Two side members tie together the front and rear plates of a gear puller's sliding cage. Please design one; both sides use the same piece.

Distances are from the front face of the rear plate and from the tool's axis. Both plates are 6 mm thick. The rear plate's side edge is 37.5 mm from the axis. The front plate's rear face is 119.5 mm ahead, with its side edge 73.2 mm out. Each side edge is flat for 21 mm and then turns inward by 59 degrees, with 8 mm corners.

A round head, 64 mm across, and the jaws move inside the cage, so nothing may project inward beyond the plates' sloping edges. The member carries about 0.8 kN along its length, in either direction, and gets knocked about in tool boxes. It must hold the plates square to the axis. The need is 8,000 a year.

The plates' edges already suggest the section: a flat web with two turned-in flanges. That channel sits round the plates, locates itself across them for welding, and is much stiffer than flat strip if the tool is dropped. Nothing on it stops it lengthwise, so a welding jig sets its place along the plates and holds them square and at their distance.

I use S355 strip 4 mm thick, which welds well. The 0.8 kN load is small for it: the section is about 205 mm², so the stress is near 4 MPa.

The strip is cropped to 132 mm without scrap and bent twice by 58 degrees, which at the brace's slant fits the plates' 59. The inner radius is 7.5 mm, well over the thickness, so the bends will not crack, and it clears the plates' 8 mm corners. Inside, the web is 21 mm wide and each flange 14 mm, measured to the corners.

Set at 16 degrees to the axis, the brace laps both plate edges. The web's inner face stops 1 mm short of the rear plate's outer face and 3.6 mm short of the front one's, which leaves a step for the weld at each end. It is powder coated after welding.

The part in CadQuery (millimetres):

```python
"""Brace. The origin is the middle of the web's inner face at its rear end, 5 mm behind the front face
of the rear plate and 37.5 mm from the tool's axis. The brace runs forward along -y, with x outward;
in the cage it is turned about z, so that its front end stands 16 degrees outward."""

import math
import cadquery as cq

BRACE_T = 4
BRACE_R = 7.5
BRACE_BEND = 58
BRACE_WEB, BRACE_FLANGE, BRACE_L = 21, 14, 132  # inside, to the corners


def sin(degrees):
    return math.sin(math.radians(degrees))


def cos(degrees):
    return math.cos(math.radians(degrees))


x, z = -BRACE_FLANGE * sin(BRACE_BEND), BRACE_WEB / 2 + BRACE_FLANGE * cos(BRACE_BEND)
outer_x, outer_z = x + BRACE_T * cos(BRACE_BEND), z + BRACE_T * sin(BRACE_BEND)
corner_z = BRACE_WEB / 2 + BRACE_T * math.tan(math.radians(BRACE_BEND / 2))

brace = (
    cq.Workplane("XZ")
    .polyline([
        (x, z), (0, BRACE_WEB / 2), (0, -BRACE_WEB / 2), (x, -z),
        (outer_x, -outer_z), (BRACE_T, -corner_z), (BRACE_T, corner_z), (outer_x, outer_z),
    ])
    .close()
    .extrude(BRACE_L)
    # inside of the bends
    .edges("|Y").edges(">>X[-2]").fillet(BRACE_R)
    # outside of the bends
    .edges("|Y").edges(">X").fillet(BRACE_R + BRACE_T)
)

result = brace
```
